A floor robot charges by backing against two sprung strips in its dock. This is the robot's side of one pole. Heights are from the robot's floor, x from its centre toward the tail.

- The dock's strip is 9 mm wide, centred at y 25, and reaches down to height 31. It presses forward with 1.7 N on a plane at x 175.1.
- The robot may stand 0.7 mm to either side.
- Fixing: one 2.2 mm screw from below, into a boss whose face is at height 24, at x 163, y 25.
- The robot's skin, of radius 175.5, has a notch under its foot, 14 mm wide at y 25 and open up to height 26.5.
- A lead is soldered on near x 168.6, y 29.
- It carries 3 A at 20 V, next to wet mops.
- 400,000 a year.

The current has to get from a screw under the robot to a plane outside its skin, so the contact is an L: a foot under the boss, out through the notch, and a leaf up the outside. It is stamped and bent from 0.5 mm brass, which conducts and solders well. Nickel plating of 5 µm guards it against damp and rubbing.

The strip is 12 mm wide. That leaves 1 mm each side in the notch, and 1.5 mm beyond the dock's strip on each side, twice the robot's possible offset. Its section of 6 mm² carries 3 A at only 0.5 A/mm².

The foot is 17.1 mm long and also takes the lead. The leaf rises 17.5 mm to height 41, so it overlaps the dock's strip by 10 mm. The inside of the bend has a radius of 1 mm, twice the thickness, which brass takes without cracking.

The leaf's top corners are rounded to a radius of 2 mm. At its outer edge, y 31, the round skin has fallen back to x 172.7, so a square corner there would stand 2.4 mm proud and could scratch a hand or a chair leg. The side edge below it stands just as proud, so all edges are deburred before the strip is plated. The rounding leaves the lower 8 mm of the overlap at full width.

The model, in CadQuery:

```python
"""Robot contact."""

import cadquery as cq

CONTACT_X = 163
CONTACT_FACE = 175.1


def contact(foot, rise, wide, thick, hole):
    """A strip bent square: the foot lies on z = 0 toward -x, the outside of the leaf at x = 0."""
    strip = (
        cq.Workplane("XZ")
        .moveTo(-foot, 0)
        .lineTo(-3 * thick, 0)
        .tangentArcPoint((0, 3 * thick), relative=False)
        .lineTo(0, rise)
        .lineTo(-thick, rise)
        .lineTo(-thick, 3 * thick)
        .tangentArcPoint((-3 * thick, thick), relative=False)
        .lineTo(-foot, thick)
        .close()
        .extrude(wide / 2, both=True)
    )
    strip = strip.cut(cq.Workplane("XY", origin=(5 - foot, 0, -1)).circle(hole / 2).extrude(3))
    return strip.edges("|X and >Z").fillet(2)  # the leaf's top corners stand proud of the skin; deburr all edges


ROBOT_CONTACT = (CONTACT_FACE - CONTACT_X + 5, 17.5, 12, 0.5, 2.5)

result = contact(*ROBOT_CONTACT)
```
